A large idler gear links four lifting screws to their motor. We need the piece that carries this gear on its two bearings. The gear is a 15.88 mm steel plate with a 64 mm bore and four 6.6 mm holes on an 80 mm circle. The bearings are 6005 (25 x 47 x 12), on a fixed upright post. A sleeve of 14 mm keeps their inner rings apart, so the stack is 38 mm high. Taking the bottom of the lower bearing as zero, the gear's underside is at 10 mm. The post's flange ends 7 mm below zero, and the heads of its screws 1 mm below. The motor's gear pushes on the teeth with up to 1.7 kN, in either direction. Turning is slow, in grease, and the gear must run true. One per vehicle, 300 a year.

The gear's mid-plane lies 18 mm up, between bearing centres at 6 and 32 mm, so the gear doesn't overhang them and can't rock much. That settles a plain flanged sleeve, 38 mm high, turned from C45 bar.

The flange is 96 mm across and 10 mm thick. Its top face carries the gear, and four M6 threads on the 80 mm circle take screws from above. A 63.96 mm body centres the gear in its 64 mm bore.

Both ends have a 47 mm seat with a light press fit. Between them a 41 mm bore leaves shoulders 13.7 mm apart. The inner rings stand 14 mm apart, so the upper seat is 0.3 mm deeper than its bearing and the pair can't be jammed against each other. Small chamfers start the bearings straight. The surface is blackened, which is enough in grease.

The model, in build123d:

```python
"""Idler hub."""

from math import acos, cos, radians, sin, tan
from build123d import *

PLAY, SEAT_PRESS, LEAD_IN = 0.04, 0.01, 0.5  # on a shaft's diameter; a bearing's seat is M7; the chamfer at a seat's mouth
B6005 = (25, 47, 12, 32)
HUB_L = 38
HUB_BODY = 64
HUB_FLANGE = 96
HUB_PCD = 80
FLANGE_T = 10


def polar(r, angle):
    return r * cos(radians(angle)), r * sin(radians(angle))


def circle_of(pcd, count, start=0, centre=(0, 0)):
    return [(centre[0] + x, centre[1] + y) for x, y in (polar(pcd / 2, start + 360 * k / count) for k in range(count))]


def corner_arc(a, b, c, r):
    """Start, middle and end of the arc of radius r that rounds the corner a-b-c."""
    u, v = (a - b).normalized(), (c - b).normalized()
    half = acos(max(-1, min(1, u.dot(v)))) / 2
    return b + u * (r / tan(half)), b + (u + v).normalized() * (r / sin(half) - r), b + v * (r / tan(half))


def outline(points, plane=Plane.XY):
    """A sketch through corners (x, y) or (x, y, radius)."""
    spots, corners = [Vector(p[0], p[1]) for p in points], []
    for k, p in enumerate(points):
        r = p[2] if len(p) > 2 else 0
        corners.append(corner_arc(spots[k - 1], spots[k], spots[(k + 1) % len(spots)], r) if r else (spots[k],))
    edges = []
    for here, ahead in zip(corners, corners[1:] + corners[:1]):
        if len(here) == 3:
            edges.append(Edge.make_three_point_arc(*here))
        if (ahead[0] - here[-1]).length > 1e-6:
            edges.append(Edge.make_line(here[-1], ahead[0]))
    return plane * Face(Wire(edges))


def boss(d, amount, spots=((0, 0),), plane=Plane.XY, mode=Mode.ADD):
    extrude([plane * Pos(x, y) * Face(Wire.make_circle(d / 2)) for x, y in spots], amount, dir=plane.z_dir, mode=mode)


def holes(d, amount, spots=((0, 0),), plane=Plane.XY):
    boss(d, amount, spots, plane, Mode.SUBTRACT)


def turned(profile, mode=Mode.ADD):
    """Revolves (diameter, z) corners about z."""
    revolve(outline([(p[0] / 2, *p[1:]) for p in profile], Plane.XZ), Axis.Z, mode=mode)


IDLER_SCREWS = circle_of(HUB_PCD, 4)
HUB_SEAT = B6005[1] - SEAT_PRESS
IDLER_HUB_PROFILE = [(B6005[1] + 1, 0), (HUB_FLANGE, 0), (HUB_FLANGE, FLANGE_T), (HUB_BODY - PLAY, FLANGE_T), (HUB_BODY - PLAY, HUB_L - 1), (HUB_BODY - 2, HUB_L), (B6005[1] + 1, HUB_L), (HUB_SEAT, HUB_L - LEAD_IN),
                     (HUB_SEAT, HUB_L - B6005[2] - 0.3), (B6005[1] - 6, HUB_L - B6005[2] - 0.3), (B6005[1] - 6, B6005[2]), (HUB_SEAT, B6005[2]), (HUB_SEAT, LEAD_IN)]

with BuildPart() as p:
    turned(IDLER_HUB_PROFILE)
    holes(6, FLANGE_T, IDLER_SCREWS)

result = p.part
```
